- Skin for the upright of a strip anchor in a jumping microrobot. Two skins and a film make a 0.098 mm upright.
- Datum: the upright's upper end, where its fold from the cross bar stops; lengths run down it.
- A brace meets the upright at 41° and must lock it. The brace's tab is 0.4 wide and 0.098 thick, and passes through between 0.517 and 0.780.
- A lug folds from the lower end and carries the strip. The strip's height above the body's fold line is 1.525 − 0.9 × the upright's length, in mm. It must be 0.40 to 0.50.
- Before folding, the upright lies in a window 1.3 wide.
- Proof pull on the strip: 0.1 N. Epoxy will fill the corner between upright and brace.
- 20 skins a year.

Length matters most here, since it sets the strip's height. The allowed 0.40 to 0.50 mm means a length between 1.14 and 1.25 mm. I take 1.2 mm, which puts the strip at 0.45 mm.

The width is 1.0 mm, leaving 0.15 mm each side in the window for the cut.

The slot is 0.43 × 0.29 mm, which is the tab's slanting passage plus 0.015 mm all round. It leaves 0.285 mm of skin each side and 0.4 mm below. The slot is cut square through skins and film alike, so one flat outline does for every layer.

The skin is phenolic laminate, 0.025 mm with 0.0125 mm of adhesive. It is laser cut in the body's panel and never handled alone. The tight play lets the brace set the fold angle before the epoxy cures.

The part in FreeCAD (millimetres):

```python
"""Post plate."""

import FreeCAD as App
import Part
from FreeCAD import Vector
from math import copysign, radians

GLASS = 0.025
ADHESIVE = 0.0125  # acrylic sheet, tacked to the glass and cut with it, so that the fold gaps stay free of glue
FILM = 0.023
FOLD_R = 0.1  # middle of the film at a locked fold
BEAM_ROOT = 2.6
BEAM_LENGTH = 3.4
BEAM_BEND = 14  # under the pull of the cold actuator; the beams are made flat
CROSS_BAR = 0.5
FLAP_WIDTH = 1
POST_LENGTH = 1.2  # sets the actuator's height over the hinge film, which keeps the body cocked
POST_FOLD = 71
BRACE_FOLD = 150
TAB_WIDTH = 0.4
SLOT_PLAY = 0.015  # all round the tab
PLATE = GLASS + ADHESIVE
PLATE_Z = FILM / 2
SKIN = PLATE_Z + PLATE
BEAM_R = BEAM_LENGTH / radians(BEAM_BEND)


def past(edge, angle, radius=FOLD_R):
    """Where the laminate goes on after a fold about the X of `edge`; a positive angle folds up."""
    rise = copysign(radius, angle)
    return edge * App.Placement(Vector(0, 0, 0), App.Rotation(Vector(1, 0, 0), angle), Vector(0, 0, rise))


BEAM_EDGE = App.Placement(Vector(0, BEAM_ROOT, 0), App.Rotation())
BAR_AT = past(BEAM_EDGE, -BEAM_BEND, BEAM_R)
BRACE_EDGE = BAR_AT * App.Placement(Vector(0, 0, 0), App.Rotation(Vector(0, 0, 1), 180))
BRACE_AT = past(BRACE_EDGE, -BRACE_FOLD)
POST_EDGE = BAR_AT * App.Placement(Vector(0, CROSS_BAR, 0), App.Rotation())
POST_AT = past(POST_EDGE, -POST_FOLD)


def crossing(z):
    """How far down the post the faces of brace and post at height `z` meet."""
    brace = POST_AT.inverse() * BRACE_AT * App.Placement(Vector(0, 0, z), App.Rotation())
    y_dir = brace.Rotation.multVec(Vector(0, 1, 0))
    run = (z - brace.Base.z) / y_dir.z
    return brace.Base.y + y_dir.y * run


SLOT_TOP = crossing(-SKIN)
SLOT_BOTTOM = crossing(SKIN)

slot_width = TAB_WIDTH + 2 * SLOT_PLAY
slot_height = SLOT_BOTTOM - SLOT_TOP + 2 * SLOT_PLAY

plate = Part.makeBox(FLAP_WIDTH, POST_LENGTH, PLATE, Vector(-FLAP_WIDTH / 2, 0, 0))
slot = Part.makeBox(slot_width, slot_height, PLATE, Vector(-slot_width / 2, SLOT_TOP - SLOT_PLAY, 0))

result = plate.cut(slot)
Part.show(result)
```
